- Carries a robot's nylon drive wheel on a fixed axle. The belt drives the wheel's rim, so no torque passes here.
- Datum: the tyre's middle plane, on the axle.
- Axle: 17 mm journal, starting at a shoulder 28 mm inboard and 55.5 mm long. An end screw clamps the bearings' inner rings.
- Bearings: two 6003 (17 × 35 × 10), with a spacer 22 mm in diameter and 36 mm long between them.
- Wheel: a 42.2 mm bore from 24 mm inboard to 27 mm outboard. Five 2.8 mm pilot holes enter its inboard face at a radius of 31 mm, equally spaced.
- Loads: 700 N radial; 200 N sideways at the tyre's foot, radius 159 mm; 400 N of belt pull, 70 mm inboard.
- Speed: up to 90 rpm.
- Two a year.

Printed nylon cannot hold a bearing seat to hundredths, so an aluminium hub does, turned from bar in two chuckings.

The spacer puts the bearings at the hub's two ends, 46 mm between centres. Even if all loads add, the inboard one carries 350 + 200 × 159 / 46 + 400 × 93 / 46 = 1,850 N, of a static rating of about 3.2 kN. At 20 mm between centres it would carry 3.5 kN.

Each seat is 0.014 mm under the bearing's size for a press fit, and 10 mm deep. Between them a 29 mm bore leaves a 3 mm shoulder for the outer rings and clears the spacer.

The 42 mm body leaves 0.1 mm all round for adhesive. A flange 72 mm across and 4 mm thick lies against the wheel's inboard face, with five 4 mm holes for tapping screws. The outside is painted, with the seats and the glued body masked.

The part in FreeCAD (millimetres):

```python
"""Wheel hub."""

import math

import FreeCAD as App
import Part
from FreeCAD import Vector

SPOKES = 5
HUB_D = 42
HUB_L = 56
HUB_BORE = 29
HUB_FLANGE_D = 72
HUB_FLANGE_T = 4
HUB_SCREW_R = 31
WHEEL_BEARING = (17, 35, 10, 22.8)  # 6003: bore, outside, width, inner ring
LEAD_IN = 0.5  # chamfer of bores, seats and shaft ends
METAL_PRESS = 0.014
SCREW_CLEAR = 4


def polar(radius, angle):
    return radius * math.cos(math.radians(angle)), radius * math.sin(math.radians(angle))


HUB_SCREWS = [polar(HUB_SCREW_R, 360 / SPOKES * k) for k in range(SPOKES)]


def section(*points):
    """A closed outline as a face; it is the (radius, z) half section of a round piece."""
    corners = [Vector(r, 0, z) for r, z in points]
    return Part.Face(Part.makePolygon(corners + corners[:1]))


def turned(profile):
    """A half section revolved about the z axis."""
    return profile.revolve(Vector(0, 0, 0), Vector(0, 0, 1), 360)


def rod(d, z0, z1, *spots):
    """Cylinders along z from z0 to z1, at each (x, y)."""
    return [Part.makeCylinder(d / 2, z1 - z0, Vector(x, y, z0)) for x, y in spots]


def seats(bearing, press, bore, z0, z1):
    """Half section of a housing's bore, with a bearing seat and its lead-in at each end."""
    r, width = (bearing[1] - press) / 2, bearing[2]
    return section((0, z0), (r + LEAD_IN, z0), (r, z0 + LEAD_IN), (r, z0 + width), (bore / 2, z0 + width),
                   (bore / 2, z1 - width), (r, z1 - width), (r, z1 - LEAD_IN), (r + LEAD_IN, z1), (0, z1))


def make_wheel_hub():
    z = HUB_L / 2
    hub = turned(section((0, -z), (HUB_FLANGE_D / 2, -z), (HUB_FLANGE_D / 2, HUB_FLANGE_T - z), (HUB_D / 2, HUB_FLANGE_T - z),
                         (HUB_D / 2, z - LEAD_IN), (HUB_D / 2 - LEAD_IN, z), (0, z)))
    hub = hub.cut(turned(seats(WHEEL_BEARING, METAL_PRESS, HUB_BORE, -z, z)))
    hub = hub.cut(rod(SCREW_CLEAR, -z, HUB_FLANGE_T - z, *HUB_SCREWS))
    return hub.removeSplitter()


result = make_wheel_hub()
Part.show(result)
```
